Job: hold the output bearing in a robot's hip and knee drives, and stop the joint at the ends of its travel.

Datum: the drive's axis and the case's front face, an octagon of 104 mm over flats. The bearing is 80 x 96 x 8 mm and flush with that face. Its rings part at 88 mm; only the outer one may be touched, and it must be clamped firmly. The case takes eight M3 screws on a 102 mm circle, one at each corner.

A flange 86 mm across turns inside. The next link turns 4.5 mm in front of the face. Its end faces reach from 4.5 to 11 mm or more, between radii 45 and 50, and are placed for a stop 32 degrees wide, centred on one of the screws.

At full torque, 120 N m, the joint may drive into the stop. Two hips and two knees make 120 pieces a year.

The ring is a 7075 plate milled to the case's octagon, with the stop left standing on it. The blow then spreads over all eight screws. Its torque puts 120 / (8 x 0.051) = 294 N on each; as it lands on one tooth, it also pushes the ring sideways with 120 / 0.048 = 2,500 N, or 313 N a screw. At the screw in the middle of the stop the two add up to some 600 N, a quarter of what shears an M3 screw of class 8.8.

Its face is 4 mm above the case, 0.5 mm short of the next link. The 90 mm bore clears the turning flange by 2 mm and the bearing's inner ring by 1 mm. A lip from 90 to 95.4 mm stands 0.2 mm proud underneath and meets the bearing before the plate meets the case, so the outer ring is always nipped.

A screw lies in the middle of the stop, so the stop is two teeth of 10 degrees with a gap for the screw's head. Each is 7 mm high. 120 N m at 48 mm radius is 2,500 N; acting 3.75 mm above the root of a tooth about 6 x 8.4 mm, it gives some 130 MPa, well under 7075's yield.

The cap heads are sunk 2.8 mm, which leaves 1 mm of metal under them.

The model, in build123d:

```python
"""Large retainer. Presses the output bearing's outer ring and the ring gear against the case's shoulder, and carries the joint's stop."""

import math
from dataclasses import dataclass
from build123d import *

CLEARANCE = {2.5: 2.9, 3: 3.4, 4: 4.5, 5: 5.5, 6: 6.6}
COUNTERBORE = {3: 6.2, 4: 7.6, 5: 9.2, 6: 10.8}
SUNK_HEAD = 2.24  # ISO 10642, in diameters
SUNK = 0.3  # a countersunk head lies this far under the face


@dataclass(frozen=True)
class Size:
    """One size of joint drive. Its origin is the middle of the case's front face, the output points to +z, the cable comes in from +x."""

    name: str
    bore: float  # outside of the crossed-roller bearing and of the reducer
    race: float  # bore of the crossed-roller bearing
    gears: float  # length of the reducer
    length: float  # front face to the back of the rear wall
    gap: float  # diameter of the motor's air gap
    stack: float
    web: float  # thickness of the rotor's disc
    module: float
    teeth: tuple  # ring gear, first sun, second sun
    faces: tuple  # width of each stage
    tie_pcd: float
    tie_angles: tuple
    bolt: int  # output screws
    bolt_pcd: float
    cavity: float  # room for the driver board
    boss: float  # the carrier's spigot in the output flange
    pilot: float  # the output flange's spigot in the next link
    plug: float  # the next link's hexagon, over its flats
    pull: tuple  # screws that draw the plug against its socket: thread, places along a flat
    leads: tuple  # radius at which the motor's leads leave the winding, and of their holes
    rated: float
    peak: float

    @property
    def ratio(self):
        ring_gear, *suns = self.teeth
        return round(math.prod(1 + ring_gear / sun for sun in suns), 2)

    @property
    def floor(self):
        return REAR_WALL - self.length

    @property
    def motor_front(self):
        return -RACE_WIDTH - self.gears

    @property
    def motor_middle(self):
        return (self.motor_front + self.floor) / 2

    @property
    def disc(self):
        """Back and front of the rotor's disc."""
        back = self.floor + READER[1] + READER_GAP + TARGET
        return back, back + self.web

    @property
    def sun(self):
        """Back and front of the reducer's first stage."""
        return self.motor_front + 2, self.motor_front + 2 + self.faces[0]

    @property
    def long_ties(self):
        return tuple(angle for angle in self.tie_angles if angle not in KEEP_ANGLES)

    @property
    def sunk_ties(self):
        """The small drives' rings take countersunk screws, the others cap screws, which are sold longer."""
        return self.name == "Small"

    @property
    def tie_seat(self):
        return RETAINER if self.sunk_ties else TIE_SEAT

    @property
    def cover_angles(self):
        return self.tie_angles[1:3] + self.tie_angles[5:7]

    @property
    def board(self):
        return -self.length - PAD_HEIGHT

    @property
    def leads_level(self):
        """Where the chain's leads enter their plugs."""
        return self.board - BOARD_THICKNESS - CONNECTOR[2] / 2


EIGHT = tuple(22.5 + 45 * k for k in range(8))
FOUR = (45, 135, 225, 315)
LARGE = Size("Large", 96, 80, 14, 52, 78, 22, 5, 1, (87, 25, 25), (3, 5), 102, EIGHT, 5, 66, 90, 40, 47, 41, (5, (-5.5, 5.5)), (41.5, 41.5), 40, 120)
SMALL = Size("Small", 66, 50, 10, 35, 52, 9, 3.5, 0.5, (116, 44, 36), (2, 2), 74, FOUR, 3, 42, 66, 26, 33, 27, (5, (0,)), (28.4, 28.8), 6, 17)
RACE_WIDTH = 8  # THK RA8008, RA6008, RA5008
PINCH = 0.2  # retaining ring and output flange meet the bearing's rings this much before they meet case and carrier
REAR_WALL = 3
RETAINER = 4
TIE = 3
KEEP_ANGLES = (112.5, 292.5)
READER = (43, 3.5)
READER_GAP = 1
TARGET = 1
TIE_SEAT = 1.2
PAD_HEIGHT = 2.5
BOARD_THICKNESS = 1.6
CONNECTOR = (7.5, 16, 5.6)
STOP_HEIGHT = 7
STOP_CORNER = 1.7
LARGE_FLATS = 104


@dataclass(frozen=True)
class Stop:
    """Teeth that stand on a retaining ring."""

    inner: float
    outer: float
    arcs: tuple

    @property
    def middle(self):
        return (self.arcs[0][0] + self.arcs[-1][1]) / 2


LARGE_STOP = Stop(45, 51, ((6.5, 16.5), (28.5, 38.5)))


def polar(radius, angle):
    return radius * math.cos(math.radians(angle)), radius * math.sin(math.radians(angle))


def circle_of(diameter, angles):
    return [polar(diameter / 2, a) for a in angles]


def octagon(flats, radius=0):
    return [(*polar(flats / 2 / math.cos(math.pi / 8), a), radius) for a in EIGHT]


def path_edges(points, closed=True):
    """Lines through (x, y) or (x, y, radius), with tangent arcs at the corners that have a radius."""
    spots, edges, ends = [Vector(p[0], p[1]) for p in points], [], []
    for k, here in enumerate(spots):
        radius = points[k][2] if len(points[k]) > 2 else 0
        back, on = (spots[k - 1] - here).normalized(), (spots[(k + 1) % len(spots)] - here).normalized()
        half = math.radians(back.get_angle(on)) / 2
        if radius and half < 1.565:
            cut = radius / math.tan(half)
            ends.append((here + back * cut, here + (back + on).normalized() * (radius / math.sin(half) - radius), here + on * cut))
        else:
            ends.append((here,))
    for k, end in enumerate(ends):
        if len(end) == 3:
            edges.append(Edge.make_three_point_arc(*end))
        start = ends[(k + 1) % len(ends)][0]
        if (closed or k < len(ends) - 1) and (start - end[-1]).length > 1e-6:
            edges.append(Edge.make_line(end[-1], start))
    return edges


def outline(points):
    """The face inside a closed path, looking along +z."""
    area = sum(a[0] * b[1] - b[0] * a[1] for a, b in zip(points, [*points[1:], points[0]]))
    return Face(Wire(path_edges(list(points) if area > 0 else list(points)[::-1])))


def slab(points, z0, z1, plane=Plane.XY, mode=Mode.ADD):
    """Extrudes an outline from z0 to z1 of a plane."""
    return extrude(plane.offset(z0) * outline(points), amount=z1 - z0, dir=plane.z_dir, mode=mode)


def turned(profile, mode=Mode.ADD):
    """Revolves (radius, z) corners about z."""
    return revolve(Plane.XZ * outline(profile), Axis.Z, mode=mode)


def ring(inner, outer, z0, z1):
    return [(inner / 2, z0), (outer / 2, z0), (outer / 2, z1), (inner / 2, z1)]


def holes(profile, spots, plane=Plane.XY, z=0, up=True):
    """Cuts a hole of (radius, depth) corners at each spot of a plane, entering from above or from below."""
    wall = [(0, -profile[0][1]), *((r, -depth) for r, depth in profile), (0, -profile[-1][1])]
    cutter = Solid.revolve(Plane.XZ * outline(wall), 360, Axis.Z)
    add([plane.location * Pos(x, y, z) * Rot(0 if up else 180, 0, 0) * cutter for x, y in spots], mode=Mode.SUBTRACT)


def plain(diameter, depth):
    return [(diameter / 2, 0), (diameter / 2, depth)]


def counterbored(thread, sink, depth, above=0):
    return [(COUNTERBORE[thread] / 2, -above), (COUNTERBORE[thread] / 2, sink), (CLEARANCE[thread] / 2, sink), (CLEARANCE[thread] / 2, depth)]


def countersunk(thread, depth, sunk=SUNK):
    mouth = SUNK_HEAD * thread / 2 + sunk
    return [(mouth, 0), (CLEARANCE[thread] / 2, mouth - CLEARANCE[thread] / 2), (CLEARANCE[thread] / 2, depth)]


def sector(inner, outer, start, end, radius, pocket=False):
    """A piece of a ring, with round corners on its inner side, or all round."""
    with BuildSketch() as shape:
        with BuildLine():
            for r in (inner, outer):
                CenterArc((0, 0), r, start, end - start)
            for angle in (start, end):
                Line(polar(inner, angle), polar(outer, angle))
        make_face()
        fillet([v for v in shape.vertices() if pocket or math.hypot(v.X, v.Y) < inner + 0.1], radius)
    return shape.sketch.face()


size = LARGE
stop = LARGE_STOP
flats = LARGE_FLATS
diameter = 0

bore = size.race + 10
with BuildPart() as retainer:
    if flats:
        slab(octagon(flats), PINCH, RETAINER)
        holes(plain(bore, RETAINER), [(0, 0)], z=RETAINER)
    else:
        turned(ring(bore, diameter, PINCH, RETAINER))
    turned(ring(bore, size.bore - 0.6, 0, PINCH))
    for start, end in stop.arcs:
        extrude(Pos(0, 0, RETAINER) * sector(stop.inner, stop.outer, start, end, STOP_CORNER - 0.2, size == SMALL), amount=STOP_HEIGHT, dir=(0, 0, 1))
    seat = countersunk(TIE, RETAINER, 0) if size.sunk_ties else counterbored(TIE, RETAINER - TIE_SEAT, RETAINER)
    holes(seat, circle_of(size.tie_pcd, size.tie_angles + (EIGHT[::2] if size == SMALL else ())), z=RETAINER)

result = retainer.part
```
